A gripper arm swings through 30° on this shaft, up to a million times, in coolant and chips.
- The arm's hub has two PTFE-lined bushes, 15 mm bore and 15 mm long, with centres 14.5 mm either side of the middle.
- The shaft stands still in two aluminium ears with 15 H7 bores. Their inner faces are 22.6 mm from the middle, their outer faces 39.5 mm.
- An M5 set screw in each ear, 30 mm from the middle, both from the same side, must hold it against turning and sliding.
- It must push out by hand tools after years of use.
- Load: 800 N across the hub, or 14.5 Nm tipping the hub on the shaft.
- No more than 80 mm long, because the next station is close.
- 1,500 a year.

The bushes want a hard, smooth journal, and the ears want a pin that slides through both. One diameter does both jobs: 14.97 mm over the whole 76 mm, so the shaft can be ground centreless. It is turned from 42CrMo4 and hardened to about 50 HRC.

Strength is not the issue. Under 800 N each bush passes 400 N at 8.1 mm from its ear, which is 3.2 Nm, or about 10 MPa. Tipping puts 14.5 Nm / 45.2 mm = 320 N on each ear and bends the shaft less.

The set screws bear on two milled flats, 0.7 mm deep and 8 mm long, 30 mm either side of the middle. The flats stop the shaft from turning, and their ends stop it from sliding out. Any burr the screws raise stays below the round surface, so the shaft still comes out through the bores. Both ends have 0.5 mm chamfers to enter bushes and ears.

The model, in CadQuery:

```python
"""Hinge shaft."""

import cadquery as cq

SET_X = 30
SHAFT_D, SHAFT_L = 15, 76
FLAT = 0.7
FLAT_W = 8
PLAY = 0.03
EDGE = 0.5

shaft = (
    cq.Workplane("XY")
    .circle((SHAFT_D - PLAY) / 2)
    .extrude(SHAFT_L / 2, both=True)
    .faces("<Z or >Z")
    .edges()
    .chamfer(EDGE)
)

flats = (
    cq.Workplane("XY")
    .pushPoints([(SHAFT_D / 2, 0)])
    .box(2 * FLAT, SHAFT_D, FLAT_W)
)
for z in (SET_X, -SET_X):
    shaft = shaft.cut(flats.translate((0, 0, z)))

result = shaft
```
